- Carries a quarter turn from the handle on an oven's door to a latch cam behind the door.
- Datum: the door's front face; z forward, in mm.
- Handle plate: bore 10, from z 0 to 28. Its back has a quarter-turn pocket, 4.5 deep, for a stop pin of 3 at z 2.5.
- Grip: bore 10, from z 30.5 to 48.5; cross pin of 3 at z 39.5. A wave spring between plate and grip pulls the spindle forward with 44 N.
- Rear bearing: a plastic bush, bore 12.1, round z -50.
- Cam: 5 thick, front face at z -78, hole 10.1 with flats 7.15 apart, held by an M6 nut and a 1.6 washer. Flats square to the cross pin, stop pin at 135° to it.
- Load: 40 N backward on the cam, 30 off centre.
- Dry, warm, turned by hand many times a day. 400 a year.

The rear bush already fits 12 mm bar, so I start from bright 304 bar of that size and leave its surface as the bearing. Only the ends are turned down, to 9.95 mm: 0.05 mm of play in the handle plate.

That leaves two shoulders, 78 mm apart, which do the locating. The front one is drawn against the plate's back by the wave spring, which gives the handle its friction. The cam seats on the rear one.

Behind it come flats 7 mm apart, which drive the cam, then an M6 stud 11 mm long. The weakest place is the stud's thread relief, 4.5 mm thick. If it had to take the whole 40 N x 30 mm alone, it would see about 135 MPa, which 304 bears.

Both pin holes are reamed to 2.98 mm in one jig, so the pins press in and the stop's angle to the grip is right without adjustment.

CAD program (CadQuery, mm):

```python
"""Spindle. Its front shoulder bears on the escutcheon's back, and the cam on its rear one."""

import math
import cadquery as cq

SIDES = (-1, 1)
PITCH = {3: 0.5, 4: 0.7, 5: 0.8, 6: 1}
DOOR_Y = -56
HUB_H = 30
WAVE_GAP = 0.5
GRIP_PIN = 9
GRIP_BORE = 18
SPINDLE_D = 10
SPINDLE_BAR = 12
SPINDLE_STUD = 11
PIN_D = 3
STOP_PIN_Z = 2.5
STOP_PIN_ANGLE = 135
GRIP_PIN_Z = HUB_H + WAVE_GAP + GRIP_PIN
CAM_Y = 22
CAM_T = 5
CAM_FLATS = 7
RUN = 0.05
PIN_HOLE = PIN_D - 0.02


def turned(*points):
    """Half section (radius, height) of a turned piece, to revolve about z."""
    return cq.Workplane("XZ").polyline(points).close()


def circles(plane, points, d):
    """Round holes of one size."""
    return cq.Workplane(plane).pushPoints(points).circle(d / 2)


def stud(d, pitch, shoulder, tip):
    """Profile points of an outside thread, from the relief at its shoulder to the chamfer at its tip."""
    way, depth = math.copysign(1, tip - shoulder), 0.75 * pitch
    relief = shoulder + way * 2 * pitch
    return [(d / 2 - depth, shoulder), (d / 2 - depth, relief), (d / 2, relief), (d / 2, tip - way * depth), (d / 2 - depth, tip)]


r, bar, shoulder = (SPINDLE_D - RUN) / 2, SPINDLE_BAR / 2, DOOR_Y - CAM_Y
top, neck, tip = HUB_H + WAVE_GAP + GRIP_BORE - 1, shoulder - CAM_T + 0.3, shoulder - CAM_T - SPINDLE_STUD
part = turned((0, tip), *stud(6, PITCH[6], neck, tip)[::-1], (r, neck), (r, shoulder), (bar, shoulder), (bar, 0), (r, 0),
              (r, top - 0.5), (r - 0.5, top), (0, top)).revolve(360, (0, 0, 0), (0, 1, 0))
flats = (
    cq.Workplane("XY", origin=(0, 0, shoulder - CAM_T))
    .pushPoints([(s * (CAM_FLATS / 2 + 2), 0) for s in SIDES])
    .rect(4, SPINDLE_D)
    .extrude(CAM_T)
)
grip_pin = circles("YZ", [(0, GRIP_PIN_Z)], PIN_HOLE).extrude(SPINDLE_D, both=True)
stop_pin = (
    circles("YZ", [(0, STOP_PIN_Z)], PIN_HOLE)
    .extrude(SPINDLE_D, both=True)
    .rotate((0, 0, 0), (0, 0, 1), STOP_PIN_ANGLE)
)

result = part.cut(flats).cut(grip_pin).cut(stop_pin)
```
